- Scrapes sparks from a ferrocerium strip to light the wick beside it.
- Datum: the mouth of the tube that holds it.
- Tube: 2.7 mm bore. It is dented inward from two sides, 4 mm inside the mouth, to a gap of 1.8 mm; each dent has a 1 mm radius.
- Two legs of cotton wick share the bore, one on each face of this part. They go in first and stand 4 mm out of the mouth.
- The strip is 3 mm wide and lies in a channel 3.6 mm wide. The wick should not rub on it.
- Load: 15 N on the tip, at about 45° to the strip.
- The edge must stay sharp through long use, next to a flame that burns briefly.
- Needed: 200,000 a year.

Sparks need a hard, sharp edge, so this is a flat blade of O1 tool steel, blanked from 0.8 mm strip, hardened to 58 HRC and then ground. One thickness throughout keeps the blanking simple.

It is 2.5 mm wide, which fits the 2.7 mm bore and runs inside the 3.6 mm channel. It stands 5.5 mm out of the tube, 1.5 mm beyond the wick, so the edge meets the strip first. The end is ground to a 50° wedge.

Eight millimetres sit in the tube. Two round notches take the dents, so the blade can neither pull out nor slide in. The inner corners are rounded to 0.8 mm and slip between the wick's legs without catching.

The weakest place is the 1.8 mm neck between the notches, 9.5 mm from the tip. There 10.6 N across the blade gives about 525 MPa, well within what steel of this hardness bears.

The part in OpenSCAD (millimetres):

```openscad
// Striker. Flat in XY, its edge toward -Y; the tube's crimp sits in the two notches.

$fn = 96;
eps = 0.01;

crimp_at = 4;
crimp_r = 1;
crimp_gap = 1.8;

striker_w = 2.5;
striker_t = 0.8;
striker_r = 0.8;
striker_in = 8;
striker_out = 5.5;
striker_bevel = 50;

notch_x = crimp_gap / 2 + crimp_r;

// Runs eps past the edge, where the bevel trims it.
module blade() {
    linear_extrude(striker_t, center = true)
        hull() {
            translate([-striker_w / 2, -striker_out - eps])
                square([striker_w, striker_out]);
            for (side = [-1, 1])
                translate([side * (striker_w / 2 - striker_r), striker_in - striker_r])
                    circle(striker_r);
        }
}

module notches() {
    for (side = [-1, 1])
        translate([side * notch_x, crimp_at, 0])
            cylinder(r = crimp_r, h = 2 * striker_t, center = true);
}

module bevel() {
    rotate([90, 0, 90])
        linear_extrude(2 * striker_w, center = true)
            polygon([
                [-striker_out - striker_t, -striker_t / 2 - eps],
                [-striker_out - eps / tan(striker_bevel), -striker_t / 2 - eps],
                [-striker_out + (striker_t + eps) / tan(striker_bevel), striker_t / 2 + eps],
                [-striker_out - striker_t, striker_t / 2 + eps]
            ]);
}

difference() {
    blade();
    notches();
    bevel();
}
```
